Five rollers centre a plastic-rimmed ring that swings 15.5° back and forth at about 10° a second. They must also stop it from lifting off its supports.

The ring is 354 mm outside and the rollers' axes stand on a 380 mm circle. With the roller's lower end as z = 0, the rim occupies z 7 to 19; its outer wall is 3 mm wide at the top, with screw heads further in. Each roller turns on two ball bearings, 15 mm outside and 4 mm wide, at z 0 to 4 and 18 to 22. Their inner rings are 11.7 mm outside, and a spacer of 11.5 mm stands between them. A fixed face lies at z −0.5 and a rubber sleeve starts at z 23. The ring is lowered into place before the rollers go on from above.

Worst side load on one roller is 150 N. It runs dry, with no grease near the patient. We build 10 a year.

Axis and rim fix the running radius at 190 − 177 = 13 mm, so the tread is 26 mm across. Acetal runs dry and quietly against a plastic rim, and turns cleanly from bar.

The rim's load falls between the two bearings, so the roller can't tip. Each bearing is pressed into a 14.92 mm seat, 4 mm deep. The bore between is 13.6 mm. That leaves a 0.66 mm shoulder behind each outer ring and keeps about 1 mm clear of inner rings and spacer.

To hold the ring down, a 30 mm lip, 2.3 mm high, stands at the top. It reaches 2 mm over the rim, which stays on the 3 mm wall and off the screw heads. Its underside is at z 19.7, so it runs 0.7 mm clear and touches only when something lifts the ring. Having the lip at the top also suits assembly, since the roller comes down after the ring. The lower edge has a 1 mm chamfer to find its way past the rim.

CAD program (FreeCAD, mm):

```python
"""Roller. Centres the rim; its lip holds the ring down."""

import FreeCAD as App
import Part
from FreeCAD import Vector

BEARING = {"624": (4, 13, 5, 6.9), "695": (5, 13, 4, 7.6), "MR105": (5, 10, 4, 7), "6700": (10, 15, 4, 11.7),  # bore, outside, width, inner ring
           "6704": (20, 27, 4, 22.3), "6801": (12, 21, 5, 14.9), "6803": (17, 26, 5, 19.9)}
EDGE = 0.3  # lead-in on seats and shaft ends
PLASTIC_PRESS = 0.08
ROLLER_H = 22
ROLLER_D = 26
ROLLER_LIP_D = 30
ROLLER_LIP_H = 2.3
ROLLER_BORE = 13.6


def section(points):
    """A sketch through the given corners."""
    corners = [Vector(r, 0, z) for r, z in points]
    return Part.Face(Part.makePolygon(corners + corners[:1]))


ROLLER_SEAT_R, ROLLER_SEAT_H = (BEARING["6700"][1] - PLASTIC_PRESS) / 2, BEARING["6700"][2]
ROLLER_OUTSIDE = [(ROLLER_D / 2 - 1, 0), (ROLLER_D / 2, 1), (ROLLER_D / 2, ROLLER_H - ROLLER_LIP_H), (ROLLER_LIP_D / 2, ROLLER_H - ROLLER_LIP_H),
                  (ROLLER_LIP_D / 2, ROLLER_H - 1), (ROLLER_LIP_D / 2 - 1, ROLLER_H)]
ROLLER_SEAT = [(ROLLER_SEAT_R + EDGE, 0), (ROLLER_SEAT_R, EDGE), (ROLLER_SEAT_R, ROLLER_SEAT_H), (ROLLER_BORE / 2, ROLLER_SEAT_H)]

profile = section(ROLLER_OUTSIDE + [(r, ROLLER_H - z) for r, z in ROLLER_SEAT] + ROLLER_SEAT[::-1])
roller = profile.revolve(Vector(0, 0, 0), Vector(0, 0, 1), 360)

result = roller
Part.show(result)
```
